A load port feels the underside of each pod to learn its type: a hole left open means one thing, a hole covered means another. We need the piece that covers a hole, two per pod, 40,000 a year.

Measure upward from the recessed face round the hole. The hole is 9 mm across and runs from 0 to 6.5 mm, through a boss. Above it there is free space. Below, the piece may not come lower than 2.5 mm, where the pod's rails run on conveyors.

The port's feeler presses lightly upward on it. It must go in by hand from below, stay put through transport and washing at 70 °C, and come out again with a small blade when a factory changes its coding.

Coding may change, so the plug snaps in and can be prised out. It has a head 13 mm across and 2 mm thick, which covers the hole and stays 0.5 mm above the rails' plane, and two barbed fingers.

The fingers are 3 mm wide and about 1.1 mm thick. Their corners meet the hole's wall 4.24 mm from the centre, and the barbs reach 4.9 mm, so each finger bends 0.66 mm. Over 7.2 mm that strains it by 1.5 × 1.1 × 0.66/7.2² = 2%, which suits polypropylene. The barbs slope both ways, so a firm pull releases them. A notch in the head's upper face lets a blade in.

A cross rib, 8.6 mm long, centres the plug in the hole. Two windows in the head, right under the barbs, let the tool form them without slides.

CAD program (build123d, mm):

```python
"""Info plug; z = 0 is the rails' plane, 2.5 mm below the recessed face round the hole."""

import math
from functools import cache
from build123d import *

DRAFT = 1
CUT = Mode.SUBTRACT
ON_BASE = (Align.CENTER, Align.CENTER, Align.MIN)
PLAY = 0.2


def span(x0, x1, y0, y1):
    return [(x0, y0), (x1, y0), (x1, y1), (x0, y1)]


FIELD_UNDER = 2.5
FIELD_TOP = 5.5
BRIDGE_H = 9
INFO_D = 9
PLUG_FINGER, PLUG_BARB = (4.2, 3), 0.7  # a finger's reach and width
PLUG_WINDOW = span(PLUG_FINGER[0] - 0.1, PLUG_FINGER[0] + 1, -PLUG_FINGER[1] / 2, PLUG_FINGER[1] / 2)
PLUG_NOTCH = span(-2.5, 2.5, -INFO_D, -INFO_D / 2)


def posts(places, d, start, end, mode=Mode.ADD, plane=Plane.XY, draft=DRAFT):
    """Round bosses or cored holes: d across at start, narrowing toward end."""
    high = abs(end - start)
    with Locations(*(plane.location * Location((x, y, start), (180 * (end < start), 0, 0)) for x, y in places)):
        if draft:
            Cone(d / 2, d / 2 - high * math.tan(math.radians(draft)), high, align=ON_BASE, mode=mode)
        else:
            Cylinder(d / 2, high, align=ON_BASE, mode=mode)


def pads(outlines, start, end, mode=Mode.ADD, plane=Plane.XY, r=0, draft=DRAFT):
    """Pads or pockets: these outlines at start, narrowing toward end."""
    with BuildSketch(plane.offset(start)) as sketch:
        for outline in outlines:
            add(Face(Wire.make_polygon(outline)))
        if r:
            fillet(sketch.vertices(), r)
    extrude(sketch.sketch, end - start, dir=plane.z_dir, taper=draft, mode=mode)


def around(places, w, h):
    return [span(x - w / 2, x + w / 2, y - h / 2, y + h / 2) for x, y in places]


def paired(*outlines):
    return [[(side * x, y) for x, y in outline][::side] for outline in outlines for side in (1, -1)]


@cache
def make_info_plug():
    # Two barbed fingers snap through a pad's hole to code the pod; the barbs slope both ways, and a notch in the head takes a blade to prise it out
    x, half, barb = PLUG_FINGER[0], PLUG_FINGER[1] / 2, BRIDGE_H + PLUG_BARB
    with BuildPart() as plug:
        posts([(0, 0)], INFO_D + 4, FIELD_UNDER, 0.5)
        pads(around([(0, 0)], 1.5, INFO_D - 2 * PLAY), FIELD_UNDER, FIELD_TOP + 2)
        pads(paired([(x - 1.2, FIELD_UNDER), (x - 0.1, FIELD_UNDER), (x, BRIDGE_H), (x + PLUG_BARB, barb), (x + PLUG_BARB, barb + 0.3), (x - 0.4, barb + 2), (x - 0.9, barb + 2)]),
             -half, half, plane=Plane.XZ, draft=0)
        pads(paired(PLUG_WINDOW), 0, FIELD_UNDER, CUT, draft=0)
        pads([PLUG_NOTCH], FIELD_UNDER, FIELD_UNDER - 1, CUT, draft=0)
    return plug.part


result = make_info_plug()
```
